Half the links in our wallet chain are closed rings, and that's the one I need from you: 23 per chain, 3,450 a year. The links between them are hooked through it and shut afterwards.

From the middle of your link, its neighbours' middles lie 10.5 mm up and down the chain. They are round, 19 mm across and 6.6 mm thick, and bear on yours 5.25 mm from its middle. All links must lie in one plane, each neighbour passing over your link on one side and under it on the other, and they should rock about 25 degrees in that plane so the chain hangs in a loop.

The chain must be at least 16 mm wide and at most 8 mm thick. It turns over in wear, so both faces need ornament; the theme is lilies. A snag puts 200 N through it.

To lie in one plane, the ring has to be high where it passes over a neighbour and low where it passes under. I start from a domed disc, 19 mm across, and cut a diagonal valley in each face. The two valleys cross at right angles and break through in the middle, which opens the eye and leaves two raised leaves on each face, about 6.6 mm over both.

The valleys flare towards their ends so that the neighbours can rock. Their floors are crowned, and the edges are rounded by 0.4 and 0.6 mm.

It is phosphor bronze, cast by lost wax, which gives relief on both faces without press tools. The sides are flattened to 18.4 mm, where the casting gate is dressed off.

Each leaf carries two sunk lozenges, 4.5 by 3.6 mm at the floor, one with a cross and one with a lily. They are 0.65 mm deep with sloping walls, so the wax leaves the die and nothing stands proud to wear.

The model, in CadQuery:

```python
"""Lily link."""

from math import cos, radians, sin
import cadquery as cq

LINK_D = 19
LINK_W = 18.4  # across the flats at its sides, where the gate is dressed off
LINK_DOME = [(0, 3.4), (5, 3.3), (8, 2.85), (9.15, 1.7)]  # radius, height
VALLEY_SIDE = [(2, -0.6), (3.3, 0.1), (4.2, 1.6), (4.2, 5)]  # across, height
VALLEY = [(0, 1, -1.1), (3.5, 1.03, -0.8), (7, 1.25, -0.1), (10, 1.4, -1.2)]  # along, flare, floor
VALLEY_ANGLE, RIDGE_R, LINK_EYE_R = 45, 0.4, 0.6
MOTIF_AT, MOTIF_SPREAD, MOTIF_FLOOR, MOTIF_TILT = 7.2, 21, 2.4, 14
MOTIF_DEPTH, MOTIF_FLARE, MOTIF_CREST = 0.65, 1.26, 0.25
LOZENGE = (4.5, 3.6)

ORIGIN, Y_AXIS, Z_AXIS = (0, 0, 0), (0, 1, 0), (0, 0, 1)


def polar(radius, angle):
    return cq.Vector(radius * cos(radians(angle)), radius * sin(radians(angle)))


def valley():
    """The valley of the front face, in which the neighbours lie. It flares so that they can rock; its floor is crowned, and bears on them when the chain lies flat."""
    along = polar(1, -VALLEY_ANGLE)
    across = cq.Vector(0, 0, 1).cross(along)
    sections = []
    for station, flare, floor in [(-station, *rest) for station, *rest in VALLEY[:0:-1]] + VALLEY:
        side = [(s * flare, z) for s, z in VALLEY_SIDE]
        section = (
            cq.Workplane(cq.Plane(along * station, across, along))
            .spline([(-s, z) for s, z in side[::-1]] + [(0, floor)] + side)
            .close()
        )
        sections.append(section.val())
    return cq.Workplane(obj=cq.Solid.makeLoft(sections))


def plain_link():
    dome = LINK_DOME + [(LINK_D / 2, 0)] + [(r, -z) for r, z in LINK_DOME[::-1]]
    valleys = valley().add(valley().rotate(ORIGIN, Y_AXIS, 180))
    return (
        cq.Workplane("XZ")
        .spline(dome, tangents=[(1, 0), (-1, 0)])
        .close()
        .revolve(360, (0, 0, 0), (0, 1, 0))
        .cut(valleys)
        .edges().sort(lambda e: e.Length())[-3].fillet(LINK_EYE_R)
        .edges().sort(lambda e: e.Length())[-2:].fillet(RIDGE_R)
        .intersect(cq.Workplane().box(LINK_W, 2 * LINK_D, LINK_D))
    )


def cross(arm):
    """Corners of four flared and pointed arms."""
    return [polar(arm * r, 90 * k + a) for k in range(4) for r, a in ((0.3, -45), (0.75, -22), (1, 0), (0.75, 22))]


def lily():
    """An upright petal, two that lean out, and a stem, all from one knot."""
    petals = (0, 2.7, 0.95), (52, 1.7, 0.8), (-52, 1.7, 0.8), (180, 1.2, 0.9)  # direction, length, width
    return [[polar(x, angle) + polar(y, angle + 90) - cq.Vector(0.7, 0)
             for x, y in ((0.1, 0), (0.6 * long, -wide / 2), (long, 0), (0.6 * long, wide / 2))]
            for angle, long, wide in petals]


def lozenge():
    return [cq.Vector(x, y) for x, y in
            ((LOZENGE[0] / 2, 0), (0, LOZENGE[1] / 2), (-LOZENGE[0] / 2, 0), (0, -LOZENGE[1] / 2))]


def frustum(corners, height, size):
    """A polygon that grows or shrinks about its middle to the given size at the given height."""
    middle = sum(corners, cq.Vector(0, 0, 0)) * (1 / len(corners))
    return (
        cq.Workplane()
        .polyline(corners)
        .close()
        .workplane(offset=height)
        .polyline([middle + (p - middle) * size for p in corners])
        .close()
        .loft(ruled=True)
    )


def sunk_field(outline, *figures):
    """The hollow of one ornament: a field with sloping walls, in which faceted figures stand."""
    field = frustum(outline, 2 * MOTIF_DEPTH, MOTIF_FLARE)
    for corners in figures:
        field = field.cut(frustum(corners, 0.9 * MOTIF_DEPTH, MOTIF_CREST))
    return field


def ornaments(first, second):
    """Two on each of a link's four leaves; the back is like the front."""
    hollows = cq.Workplane()
    for face in (0, 180):
        for leaf in (0, 180):
            for field, spread in ((first, MOTIF_SPREAD), (second, -MOTIF_SPREAD)):
                hollows = hollows.add(
                    field.rotate(ORIGIN, Z_AXIS, 90 - spread / 2)
                    .rotate(ORIGIN, Y_AXIS, MOTIF_TILT)
                    .translate((MOTIF_AT, 0, MOTIF_FLOOR))
                    .rotate(ORIGIN, Z_AXIS, leaf + VALLEY_ANGLE + spread)
                    .rotate(ORIGIN, Y_AXIS, face)
                )
    return hollows


hollows = ornaments(sunk_field(lozenge(), cross(1.6)), sunk_field(lozenge(), *lily()))

result = plain_link().cut(hollows)
```
